Short horizontal members join the legs at both ends of a welded workbench. One pair lies under the bench top, the other under a shelf.

- Clear distance between the legs: 475 mm. The legs are 40 mm square.
- A 36 mm plywood board rests on the upper face and is screwed down from below. Its pilot holes are on the member's centreline, 142 mm either side of the middle.
- The screws are 4.8 × 25 mm, with heads about 9 mm across.
- Worst load: half of a 1,500 N bench load, spread along one member.
- Workshop use, indoors. Four a bench, 80 a year.

With 750 N spread over 475 mm, the bending moment is 750 × 475 / 8 = 44.5 N m. A 40 × 20 × 2 mm tube laid flat has a section modulus of about 1,380 mm³ with its rounded corners, so it sees only 32 MPa. S235 is ample. Laid flat, the tube is as wide as the legs and gives the board a 40 mm seat.

A 25 mm screw cannot pass through a 20 mm deep tube and still hold wood. Each screw place therefore has two different holes: 12 mm in the lower wall, which lets head and driver in, and 5.5 mm in the upper wall, where the head bears. That leaves 23 mm of screw in the plywood.

The tube is sawn square to 475 mm and drilled. The holes lie away from mid-span, where the moment is greatest.

CAD program (build123d, mm):

```python
"""Return cross rail."""

from build123d import *

X, Y, Z = (1, 0, 0), (0, 1, 0), (0, 0, 1)
SIDES = (-1, 1)
CUT = Mode.SUBTRACT


def grid(us, vs):
    return [(u, v) for u in us for v in vs]


LEG = 40
TUBE_WALL = 2
TUBE_R = 3
RAIL_H = 20
RAIL_HOLE = 5.5
RAIL_ACCESS = 12
FRAMES = {"supply": (-1615, -310, 0, 480), "punch": (310, 1470, 0, 480), "return": (1490, 2045, -740, 210)}


def rect(u0, u1, v0, v1, r=0):
    with BuildSketch() as s:
        with Locations(((u0 + u1) / 2, (v0 + v1) / 2)):
            RectangleRounded(abs(u1 - u0), abs(v1 - v0), r) if r else Rectangle(abs(u1 - u0), abs(v1 - v0))
    return s.sketch


def centred(w, h, r=0, at=(0, 0)):
    return rect(at[0] - w / 2, at[0] + w / 2, at[1] - h / 2, at[1] + h / 2, r)


def discs(d, points=((0, 0),)):
    with BuildSketch() as s:
        with Locations(*points):
            Circle(d / 2)
    return s.sketch


def slab(axis, a, b, sketch, mode=Mode.ADD):
    """Extrudes a sketch from a to b along X (drawn in y, z), Y (in x, z) or Z (in x, y)."""
    plane = {X: Plane.YZ.offset(a), Y: Plane.XZ.offset(-a), Z: Plane.XY.offset(a)}[axis]
    extrude(plane * sketch, abs(b - a), dir=Vector(axis) * (1 if b > a else -1), mode=mode)


def holes(axis, a, b, d, points=((0, 0),)):
    slab(axis, a, b, discs(d, points), CUT)


def spans(bench):
    """The clear length between the legs, along x and along y."""
    x0, x1, y0, y1 = FRAMES[bench]
    return x1 - x0 - 2 * LEG, y1 - y0 - 2 * LEG


def rail_holes(length):
    return [s * round(0.3 * length) for s in SIDES]


def tube(axis, length, w, h):
    slab(axis, -length / 2, length / 2, centred(w, h, TUBE_R))
    slab(axis, -length / 2, length / 2, centred(w - 2 * TUBE_WALL, h - 2 * TUBE_WALL, TUBE_R - TUBE_WALL), CUT)


length = spans("return")[0]

with BuildPart() as p:
    tube(X, length, LEG, RAIL_H)
    for z, d in ((RAIL_H, RAIL_HOLE), (-RAIL_H, RAIL_ACCESS)):  # the screws' heads bear on the upper wall
        holes(Z, 0, z, d, grid(rail_holes(length), (0,)))

result = p.part
```
